Design the upper half of a slide-in drone battery, which must also lock the pack in the body and let it go at a thumb press of about 10 N. The datum is the middle of the nose face on the joint plane with the tray, which is 31.5 mm wide. The cell reaches 4.2 mm above the plane and needs 1 mm to swell; a board 6 to 7 mm behind the nose reaches 5.1 mm. Guide ribs of the body, about 1 mm thick and 9 mm to each side of the middle, run 6.7 mm above the plane; a circuit board of the body, 9.3 mm above the plane, ends 56.5 mm behind the nose. The body's skin has its outer face at 18 mm and its underside nowhere lower than 15.8 mm, and stops 65.9 mm behind the nose, leaving a notch 31.9 mm wide that the pack must close as far as the tail at 74 mm. A fixed rib, 9 mm wide, hangs from the skin to 14.85 mm above the plane, with its front face 62 mm back. Sockets 9 × 4 mm (middle) and 7.5 × 2.5 mm (9.7 mm aside) straddle the plane at the nose. 50,000 a year.

A latch moulded in one with the lid saves a spring and a pivot, and ABS stands the bending. The lid is 6.5 mm deep with 1.1 mm walls, so 1.2 mm stays free over the cell. At the tail it rises in two towers that fill the notch flush with the skin.

Between them stands the latch: a ribbed pad 10.6 mm wide on a leg about 10 mm long, 1.0 mm thick at its root and 1.4 mm at the pad. From the pad a tongue reaches under the skin, and its barb overlaps the fixed rib by 0.8 mm. Turning the pad 5.5° lowers the barb 1.1 mm. The leg bends mostly near its root, like an even one 6 mm long, at about 0.5 × 0.096 / 6 = 0.8% strain. This bending centres about 4 mm above the root, so the pad's top edge, some 7.4 mm higher, swings forward about 0.68 mm as it sinks. With a gap of 0.55 mm to the skin's edge it would land there at about 4.5°, with the barb down 0.9 mm and only 0.1 mm clear of the fixed rib. The pad's front face therefore stands 0.75 mm behind the skin's edge, and the pad can turn the full 5.5°.

The mould's core must reach the latch's underside, which leaves an opening over the cell. A wall about 1.1 mm thick rises round it, so from outside only the narrow gaps round the latch lead to the cell. Two ribs hold the board from the front.

The gaps beside the leg stand over the lid's tail wall, so the mould can form them only from above. With the core's draft, which the faces beside the pad have, they would narrow upward, by about 0.12 mm on each side face, and lock in the mould. From the leg's inner face to the tail, the side faces of leg and towers therefore lean 0.6° the other way, and each gap widens from 0.7 mm at its foot to almost 1 mm at the top.

The part in FreeCAD (millimetres):

```python
"""Battery lid. The brief's datum lies at x = 0, y = -19, z = 42.3; y runs toward the tail and z toward the skin."""

import math
import FreeCAD as App
import Part
from FreeCAD import Vector

WALL = 1.2
RIB = 1.0
DRAFT = 1
PIN_DRAFT = 0.6
SHUT_OFF = 3  # where cavity and core close on each other
PLAY = 0.1
BELLY = 60.3
BAY_Y = 46.9
CATCH_Y, CATCH_Z = 43, 57.15
PACK_HALF, PACK_FRONT = 15.75, -19
PACK_Z = (34.8, 42.3, 48.8)  # floor, weld, top
PACK_NOSE = (2.5, 1.2)
PACK_WALL, PACK_EDGE, USB_X = 1.1, 1.7, 9.7
PACK_TAIL = [(PACK_HALF, 54.4, 1.6), (0, 56.1, 120)]
PACK_BOARD_Y = (-13, -12)
PACK_RIB_X = 5.5
LATCH_HALF, LATCH_SLIT, LATCH_Y, LATCH_RIBS = 5.3, 0.7, (47.65, 54.85), (48.4, 50, 51.7, 53.3)  # the pad swings 0.68 toward the skin's edge at BAY_Y
LATCH_LEG, LATCH_PAD, LATCH_BARB, LATCH_WELL = 0.9, 1.5, 0.8, (39.8, 56.5)  # the well: its front and its rim
TONGUE_Z = (55.9, 57)
USB = (6.9, 1.9)  # micro USB B mouth


def outline(corners, inset=0.0):
    """A closed wire through corners (x, y, radius), moved inward by inset."""
    points = [Vector(c[0], c[1], 0) for c in corners]
    way = math.copysign(1, sum(a.cross(b).z for a, b in zip(points, points[1:] + points[:1])))
    turns = []
    for k, corner in enumerate(corners):
        a = (points[k] - points[k - 1]).normalize()
        b = (points[(k + 1) % len(points)] - points[k]).normalize()
        turn = math.atan2(a.cross(b).z, a.dot(b))
        at = points[k] + Vector(-a.y - b.y, a.x + b.x, 0) * (way * inset / (1 + a.dot(b)))
        radius = max(corner[2] - inset * math.copysign(1, turn * way), 0.2) if len(corner) > 2 and corner[2] else 0
        reach = radius * math.tan(abs(turn) / 2)
        middle = at
        if radius:
            middle = at + (b - a).normalize() * (radius * (1 / math.cos(turn / 2) - 1))
        turns.append((at - a * reach, middle, at + b * reach, radius))
    edges = []
    for (start, middle, end, radius), following in zip(turns, turns[1:] + turns[:1]):
        if radius:
            edges.append(Part.Arc(start, middle, end).toShape())
        edges.append(Part.LineSegment(end, following[0]).toShape())
    return Part.Wire(edges)


def whole(half):
    """A symmetric outline from its half at x >= 0."""
    return [*half, *((-c[0], *c[1:]) for c in reversed(half) if c[0])]


def rect(x0, x1, y0, y1, r=0):
    return [(x0, y0, r), (x1, y0, r), (x1, y1, r), (x0, y1, r)]


def centred(x, y, w, h, r=0):
    return rect(x - w / 2, x + w / 2, y - h / 2, y + h / 2, r)


def slope(angle):
    return math.tan(math.radians(angle))


def prism(corners, z0, z1, draft=DRAFT, inset=0.0, edge=0.0):
    """An outline drawn out from z0, where it has its size, to z1, with draft; edge rounds the rim at z1."""
    start = outline(corners, inset).translated(Vector(0, 0, z0))
    if draft:
        end = outline(corners, inset + abs(z1 - z0) * slope(draft)).translated(Vector(0, 0, z1))
        solid = Part.makeLoft([start, end], True, True)
    else:
        solid = Part.Face(start).extrude(Vector(0, 0, z1 - z0))
    if edge > 0:
        solid = solid.makeFillet(edge, [e for e in solid.Edges if all(abs(v.Z - z1) < 1e-4 for v in e.Vertexes)])
    return solid


def across(corners, x0=-100, x1=100, inset=0.0):
    """A side outline (y, z) drawn out along x."""
    turn = App.Placement(Vector(0, 0, 0), App.Rotation(Vector(1, 1, 1), 120))
    return prism(corners, x0, x1, 0, inset).transformed(turn.toMatrix())


def along(corners, y0=-100, y1=100, inset=0.0):
    """A cross section (x, z) drawn out along y."""
    turn = App.Placement(Vector(0, 0, 0), App.Rotation(Vector(1, 0, 0), 90))
    return prism(corners, -y0, -y1, 0, inset).transformed(turn.toMatrix())


def rib(x, y, angle, length, tip, root, t=RIB):
    """A rib that runs from x, y at an angle, t thick at its tip."""
    place = App.Placement(Vector(x, y, 0), App.Rotation(Vector(0, 0, 1), angle))
    return prism(rect(0, length, -t / 2, t / 2), tip, root, -PIN_DRAFT).transformed(place.toMatrix())


def lead_in(y, z, long, high, inset=0.0):
    """The wedge that a chamfer takes off an edge along x; long and high run from the edge into the piece."""
    return across([(y - long, z + 2 * high), (y + 2 * long, z - high), (y - long, z - high)], inset=-inset)


def pack_plan(front):
    return whole([(PACK_HALF, front, 2.2), *PACK_TAIL])


def pack_body(way, inset):
    """The lid (1) with a tower to each side of the latch, or the tray (-1); with inset, the room in it."""
    floor, weld, top = PACK_Z
    face, (long, high) = top if way > 0 else floor, PACK_NOSE
    case = prism(pack_plan(PACK_FRONT), weld - way * inset, face - way * inset, inset=inset, edge=PACK_EDGE - inset)
    case = case.cut(lead_in(PACK_FRONT, face, long, -way * high, inset))
    if way < 0:
        return case
    tower = prism(pack_plan(BAY_Y + 0.2), weld + 1, BELLY - inset, 1.5, 1.15 * inset + 0.1, edge=0.5 * (not inset))
    if inset:
        tower = tower.cut(prism(centred(0, LATCH_Y[0], 2 * (LATCH_HALF + LATCH_SLIT), 30), top - inset, BELLY + 1, -PIN_DRAFT, -inset - 0.2))
    return case.fuse(tower).removeSplitter()


def pack_ports():
    """Mouths of the blade socket and of the micro USB socket, on the weld line."""
    weld = PACK_Z[1]
    return [prism(centred(x, PACK_FRONT, w, 4), weld - h / 2, weld + h / 2, 0) for x, w, h in ((0, 9.4, 4.4), (USB_X, USB[0] + 0.9, USB[1] + 1))]


def board_ribs(way):
    """Ahead of the protection board, in lid (1) or tray (-1): they hold it as the contact blades pull out."""
    tip, root = PACK_Z[1] + way * 2.4, PACK_Z[1 + way] - way * PACK_WALL / 2
    return [rib(x, PACK_BOARD_Y[0] - 1.5 * PLAY, -90, 2.8, tip, root) for x in (PACK_RIB_X, -PACK_RIB_X)]


def latch_leg(z):
    """The y of the leg's inner face. It leans, so that the mould's halves can part along it."""
    return LATCH_Y[1] - LATCH_LEG - (z - PACK_Z[2]) * slope(SHUT_OFF)


def behind_leg(top):
    """All behind the leg's inner face, up to top. Over the lid's tail only the cavity reaches it, from above."""
    weld = PACK_Z[1]
    return across([(latch_leg(weld), weld), (62, weld), (62, top), (latch_leg(top), top)])


def latch_well():
    """The shaft that the latch springs in, where the core reaches the latch's underside; and the gaps beside the leg, which widen upward for the cavity."""
    half, roof = LATCH_HALF + LATCH_SLIT, PACK_Z[2]
    shaft = prism(rect(-half, half, LATCH_WELL[0], 60, 0.5), BELLY + 1, roof - 2 * PACK_WALL, -PIN_DRAFT)
    gaps = prism(rect(-half, half, BAY_Y, 60), roof, BELLY + 1, -PIN_DRAFT, -0.15).common(behind_leg(BELLY + 2))
    return [shaft.cut(behind_leg(roof)), gaps]


def latch():
    """A ribbed pad on a sprung leg that rises from the lid's tail, with a tongue that reaches under the belly's catch."""
    (front, tail), (under, over), foot = LATCH_Y, TONGUE_Z, PACK_Z[2] - PACK_WALL
    ceiling, catch, barb = BELLY - LATCH_PAD, CATCH_Y - PLAY, CATCH_Z + LATCH_BARB
    ribs = [(y + dy, BELLY + dz) for y in reversed(LATCH_RIBS) for dy, dz in ((0.6, 0), (0.45, 0.6), (-0.45, 0.6), (-0.6, 0))]
    side = [(latch_leg(foot), foot), (tail + 0.12, foot), (tail, BELLY, 0.5), *ribs, (front, BELLY), (front - 0.05, over, 0.4), (catch, over), (catch, barb), (catch - 0.7, barb), (catch - 2.4, over - 0.2), (catch - 2.4, under),
            (front + WALL, under, 0.9), (front + WALL + 0.05, ceiling, 0.5), (latch_leg(ceiling), ceiling, 0.5)]
    # the pad's sides are drafted for the core, the leg's for the cavity
    core, cavity = (along(whole([(LATCH_HALF + more, foot - 1), (LATCH_HALF, BELLY + 1)])) for more in (-0.15, 0.15))
    sides = core.fuse(cavity.common(behind_leg(BELLY + 2))).removeSplitter()
    return across(side).common(sides)


(front, rim), half = LATCH_WELL, LATCH_HALF + LATCH_SLIT + PACK_WALL + 0.1
part = pack_body(1, 0).fuse(prism(rect(-half, half, front - PACK_WALL - 0.1, BAY_Y + 1.2, 1.6), rim, PACK_Z[2] - 0.5, -PIN_DRAFT)).removeSplitter()  # the well's wall
part = part.cut([pack_body(1, PACK_WALL), *latch_well(), *pack_ports()])
part = part.fuse([latch(), *board_ribs(1)]).removeSplitter()

result = part
Part.show(result)
```
